- Closes the cable box on a robot's elbow against coolant and dust, and takes the knocks that an arm gets.
- Datum: x along the forearm and z up from the elbow axis, y outward from the robot's mid-plane.
- The box's flat rim lies at y 74, x 0 to 160, z 148 to 288, with rear corners of 10 mm radius. A 1 mm gasket on it is squeezed to 0.8.
- M6 threads in the rim at (38, 271), (150, 271), (152, 183) and (26, 178).
- A conduit fitting, 38 mm across, stands out to y 108 at (102, 232). It is sealed by a grommet for a 44 mm hole.
- Inside, cables bulge out to y 85.
- The next housing joins the box at x 160. As far as x 179 it is round, 87 mm in radius about y 0, z 195, and cut flat at y 73.5; from there it has the same side profile as the cover. No ledge should be left for chips.
- It comes off for service. 400 a year.

The shape is a deep shell with sloping sides, a hole boss and thick screw places. At 400 a year a sand casting in A356 gives that in one piece without a metal die. Walls are about 4 mm, and the rim is faced after casting.

The cover stands up to 49 mm off the gasket, which leaves the cables room to bend. Its outer face slopes, so a boss inside gives the grommet a flat seat at y 98, round the 44 mm hole.

Each screw stands in a solid boss, with a milled recess that puts its head 21 mm above the rim. The heads sit on flat metal although the outside slopes.

The box ends at x 160 and the next housing rises to the cover's profile at 179. The cover runs on to 178 and is solid in that overhang, which leaves a gap of 1 mm at the rim; the end face's 1.5 degrees of draft open it to 2.4 mm at the crown. A flat underside would leave chips a ledge behind the overhang: above z 241 the round housing falls away and leaves a pocket 19 mm wide and up to 47 mm deep, open at the top. So a tongue on the underside fills it, from x 161 to 178 and in to y 20. Its top is flush with the box's top, and its lower side follows the round at 88 mm radius, 1 mm clear. It gets thinner inward, so the cover still lifts straight off. Its sides toward the box and the round are milled together with the rim, which keeps those gaps at 1 mm; its front is left as cast, and draft opens the gap there from 1 mm to 2.3 mm at the tip. The tip is 3 mm thick, as a thinner one would bend when the cover is set down. Inward of it a step of 4 mm remains at the box's end, and runs out to under 1 mm at the mid-plane. The edge round the rear face has a 4 mm radius.

CAD program (CadQuery, mm):

```python
"""Elbow cover. Here y runs inward, against the brief's datum: the box's rim is at y -74, and the cover stands out toward minus."""

import cadquery as cq

CLEAR = {3: 3.4, 4: 4.5, 5: 5.5, 6: 6.6, 8: 9, 10: 11}  # ISO 273, medium
STOCK = 2.5  # machining stock on the castings
GASKET = (1, 0.8, 6)  # of the cast covers: thickness, the gap that it is squeezed into, width

SEAM = 200  # from the elbow axis to the forearm's seam, beyond the cover's end
HEAD_X = (106, 160)  # along the forearm: a motor's face, not used here, and the box's end, where the next housing joins it
BOX_X = 0
BOX_RIM = -74
BOX_CORNER = 10
BOX = [(BOX_RIM, 148), (-18, 149), (28, 186), (28, 262), (6, 282), (BOX_RIM, 288)]  # the cable box, across and high
COVER_X = (BOX_X, 178)  # it is solid where it overhangs the box
COVER = [(BOX_RIM, 148), (-80, 149), (-124, 178), (-103, 275), (-80, 287), (BOX_RIM, 288)]
HOUSING_AXIS, HOUSING_R = (0, 195), 87  # the next housing's round: its axis, across and high, and its radius
TONGUE_GAP, TONGUE_TIP = 1, -20  # the cover's tongue fills the pocket over that round: its gap to box and round, and how far in it reaches
COVER_WALL, COVER_SEAT, COVER_BLEND = 4, -96, 4
COVER_SCREWS = [(38, 271), (150, 271), (152, 183), (26, 178)]
CONDUIT_AT, CONDUIT_D, CONDUIT_DEPTH = (102, 232), 44, 50
CONDUIT_BOSS = (27, -98)  # the boss, inside, carries a grommet: radius, face


def across(y):
    """The workplane square to y, in x and z; it extrudes outward, toward minus."""
    return cq.Workplane("XZ", origin=(0, y, 0))


def along(x):
    """The workplane square to x, in y and z."""
    return cq.Workplane("YZ", origin=(x, 0, 0))


def section(points, r):
    """The cover's section, with all corners round but the two at the rim."""
    points = points[::-1]
    return cq.Sketch().polygon([*points, points[0]]).vertices("not >X").fillet(r)


def rim_outline(front, inset=0.0):
    """The cable box and its cover from the side: their rear corners are round."""
    x, low, high, r = BOX_X + inset, BOX[0][1] + inset, BOX[-1][1] - inset, BOX_CORNER - inset
    points = [(x, low), (front, low), (front, high), (x, high)]
    return cq.Sketch().polygon([*points, points[0]]).vertices("<X").fillet(r)


def elbow_cover_body():
    rim = BOX_RIM + STOCK
    # with stock toward the box and the round
    x, r, z = HEAD_X[1] + TONGUE_GAP - STOCK, HOUSING_R + TONGUE_GAP - STOCK, HOUSING_AXIS[1]
    length = COVER_X[1] + 1 - (x - 1)
    draft = (
        cq.Workplane("ZX", origin=(0, rim, 0))
        .center((z + 300) / 2, (x + COVER_X[1]) / 2)
        .rect(300 - z, COVER_X[1] - x)
        .extrude(TONGUE_TIP - rim, taper=1.5)
    )
    tongue = (
        along(x - 1)
        .polyline([(rim, z), (BOX[-2][0], z), BOX[-2], (rim, COVER[-1][1])])
        .close()
        .extrude(length)
        .cut(along(x - 1).center(*HOUSING_AXIS).circle(r).extrude(length))
        .intersect(draft)
    )
    side = section([(rim, COVER[0][1]), *COVER[1:-1], (rim, COVER[-1][1])], 5)
    return (
        along(COVER_X[0] - 1)
        .placeSketch(side)
        .extrude(COVER_X[1] - COVER_X[0] + 2)
        .intersect(across(rim).placeSketch(rim_outline(COVER_X[1], -0.2)).extrude(rim + 130, taper=1.5))
        .faces("<X")
        .edges("<Y")
        .fillet(COVER_BLEND)  # all round its rear face
        .union(tongue)
    )


def elbow_cover_hollow():
    rim, w = BOX_RIM + STOCK + 1, COVER_WALL
    inside = [
        (rim, COVER[0][1] + w),
        *[(y + a * w, z + b * w) for (y, z), (a, b) in zip(COVER[1:-1], ((0.4, 1), (1.1, 0.5), (0.9, -0.7), (0.4, -1)))],
        (rim, COVER[-1][1] - w),
    ]
    room = (
        along(COVER_X[0])
        .placeSketch(section(inside, 3))
        .extrude(COVER_X[1] - COVER_X[0])
        .intersect(across(rim).placeSketch(rim_outline(HEAD_X[1] - GASKET[2], w - 0.2)).extrude(rim + 130, taper=2))
    )
    for x, z in COVER_SCREWS:
        room = room.cut(cq.Workplane("ZX", origin=(x, -130, z)).circle(15).extrude(rim + 130, taper=2))
    return room.cut(across(CONDUIT_BOSS[1]).center(*CONDUIT_AT).circle(CONDUIT_BOSS[0]).extrude(CONDUIT_BOSS[1] + 130))


cover = elbow_cover_body().cut(elbow_cover_hollow())

rim, x, z = BOX_RIM - GASKET[1], HEAD_X[1] + TONGUE_GAP, HOUSING_AXIS[1]

# the rim, and the tongue's side toward the box
top = TONGUE_TIP + 1
cover = cover.cut(
    across(top)
    .polyline([(-10, 100), (SEAM, 100), (SEAM, z), (x, z), (x, 320), (-10, 320)])
    .close()
    .extrude(top - rim)
)

# its side toward the round
cover = cover.cut(
    along(x)
    .center(*HOUSING_AXIS)
    .circle(HOUSING_R + TONGUE_GAP)
    .extrude(SEAM - x)
    .intersect(cq.Workplane("XY").box(SEAM, -rim, 320 - z, centered=False).translate((0, rim, z)))
)

# screw recesses, screw holes and the conduit's hole
cover = (
    cover.cut(across(COVER_SEAT).pushPoints(COVER_SCREWS).circle(18 / 2).extrude(130 + COVER_SEAT))
    .cut(across(BOX_RIM).pushPoints(COVER_SCREWS).circle(CLEAR[6] / 2).extrude(BOX_RIM - COVER_SEAT))
    .cut(across(-130 + CONDUIT_DEPTH).center(*CONDUIT_AT).circle(CONDUIT_D / 2).extrude(CONDUIT_DEPTH))
)

result = cover
```
